The upper half of a folding drone propeller clamps the assembly to its motor while two blades stay free to swing. Volume is 80,000 a year, and users undo it with a small screwdriver.

Take the top face of the lower plate as z = 0, with x through the blade pivots. That plate is 22.6 x 12 mm with round ends. The blade roots are 1.8 mm thick and 3.3 mm in radius about pivots at x = ±6.5; they need 0.2 mm of play in height.

The pivots are rivets put in from above: 2.5 mm shank, head 4.4 mm across and 1 mm high, underside at z = 3.2. One M2 x 6 screw in the centre, head 4 mm across and 1.6 mm high, goes into a thread that runs from z = -0.2 to -4.6.

At 10,000 rpm each blade lifts 1.8 N and pulls outward with 90 N, half of it on this part.

Clamping and free blades conflict unless the screw's force bypasses the roots. A spacer 5.6 mm wide and 2 mm high therefore runs between them down to the lower plate. It leaves 0.4 mm to each root, and the 1.8 mm roots keep their 0.2 mm of play however hard the screw is turned.

Above it the body is 3 mm thick and matches the plate's outline, with a 1.1 mm radius round the top. Rivet and screw heads sink into pockets, so nothing stands proud in the airflow. Under each rivet head 1.2 mm remains; 45 N on the 2.5 mm shank makes 15 MPa there.

The screw seats 2.4 mm above the plate, which puts 3.4 mm of it in the thread.

PA6-GF30 is strong enough at these stresses and light on the rotor. All pockets open upward, so the mould needs no slides. A shallow groove crosses one side of the top.

The part in FreeCAD (millimetres):

```python
"""Propeller hub. The top face of the lower plate, z = 0 in the brief, is at z = 21 here."""

import math
import FreeCAD as App
import Part
from FreeCAD import Vector

SIDES = (1, -1)                     # the pivots toward +x and -x
DRAFT = 1
HUB_Z, MOUNT_T, ROOT_T, HUB_TOP, HUB_SIZE = 19.8, 1.2, 1.8, 26, (22.6, 12)
PIVOT_R = 6.5
RIVET_D = 2.5
RIVET_Z = 24.2
PROP_SCREW_Z = 23.4


def tan(angle):
    return math.tan(math.radians(angle))


def peg(d, z0, z1, at=(0, 0), draft=DRAFT):
    """A round boss or hole, d across at z0, that narrows toward z1."""
    base, height = Vector(*at, z0), z1 - z0
    if draft:
        return Part.makeCone(d / 2, d / 2 - height * tan(draft), height, base)
    return Part.makeCylinder(d / 2, height, base)


def rounded(xs, ys, z, radius=0):
    """A rectangle at height z."""
    (x0, x1), (y0, y1), r = xs, ys, radius
    if not r:
        corners = [(x0, y0), (x1, y0), (x1, y1), (x0, y1), (x0, y0)]
        return Part.makePolygon([Vector(x, y, z) for x, y in corners])
    k = r * (1 - math.sqrt(0.5))    # from a side to the middle of a corner arc

    def line(a, b):
        return Part.LineSegment(Vector(*a, z), Vector(*b, z)).toShape()

    def arc(a, b, c):
        return Part.Arc(Vector(*a, z), Vector(*b, z), Vector(*c, z)).toShape()

    return Part.Wire([
        line((x0 + r, y0), (x1 - r, y0)),
        arc((x1 - r, y0), (x1 - k, y0 + k), (x1, y0 + r)),
        line((x1, y0 + r), (x1, y1 - r)),
        arc((x1, y1 - r), (x1 - k, y1 - k), (x1 - r, y1)),
        line((x1 - r, y1), (x0 + r, y1)),
        arc((x0 + r, y1), (x0 + k, y1 - k), (x0, y1 - r)),
        line((x0, y1 - r), (x0, y0 + r)),
        arc((x0, y0 + r), (x0 + k, y0 + k), (x0 + r, y0)),
    ])


def block(xs, ys, z0, z1, radius=0, draft=DRAFT):
    """A rib, pad or pocket of that size at z0, that narrows toward z1."""
    (x0, x1), (y0, y1), d = sorted(xs), sorted(ys), abs(z1 - z0) * tan(draft)
    ends = [rounded((x0, x1), (y0, y1), z0, radius),
            rounded((x0 + d, x1 - d), (y0 + d, y1 - d), z1, radius and radius - d)]
    return Part.makeLoft(ends, True, True)


def both(size):
    return -size / 2, size / 2


def hub_outline(z, inset=0):
    """The slot outline at height z, drawn in by inset."""
    x, r = (HUB_SIZE[0] - HUB_SIZE[1]) / 2, HUB_SIZE[1] / 2 - inset
    return Part.Wire([
        Part.LineSegment(Vector(-x, -r, z), Vector(x, -r, z)).toShape(),
        Part.Arc(Vector(x, -r, z), Vector(x + r, 0, z), Vector(x, r, z)).toShape(),
        Part.LineSegment(Vector(x, r, z), Vector(-x, r, z)).toShape(),
        Part.Arc(Vector(-x, r, z), Vector(-x - r, 0, z), Vector(-x, -r, z)).toShape(),
    ])


z = HUB_Z + MOUNT_T + ROOT_T + 0.2
part = Part.makeLoft([hub_outline(z), hub_outline(HUB_TOP, (HUB_TOP - z) * tan(2))], True, True)
part = part.makeFillet(1.1, [e for e in part.Edges if e.CenterOfMass.z > HUB_TOP - 0.01])
part = part.fuse(block(both(5.6), both(HUB_SIZE[1] - 0.1), z, HUB_Z + MOUNT_T, 0.6, 2)).removeSplitter()      # spacer between the blade roots
part = part.cut(block(both(3), (1, 9), HUB_TOP - 1.4, HUB_TOP + 1, draft=-3))
for side in SIDES:
    part = part.cut(peg(5.8, RIVET_Z, HUB_TOP + 1, (side * PIVOT_R, 0), -5))
    part = part.cut(peg(RIVET_D + 0.1, z, HUB_TOP, (side * PIVOT_R, 0), 0))
part = part.cut(peg(4.2, PROP_SCREW_Z, HUB_TOP + 1, draft=-2))
part = part.cut(peg(2.2, HUB_Z, HUB_TOP, draft=0))

result = part.removeSplitter()
Part.show(result)
```
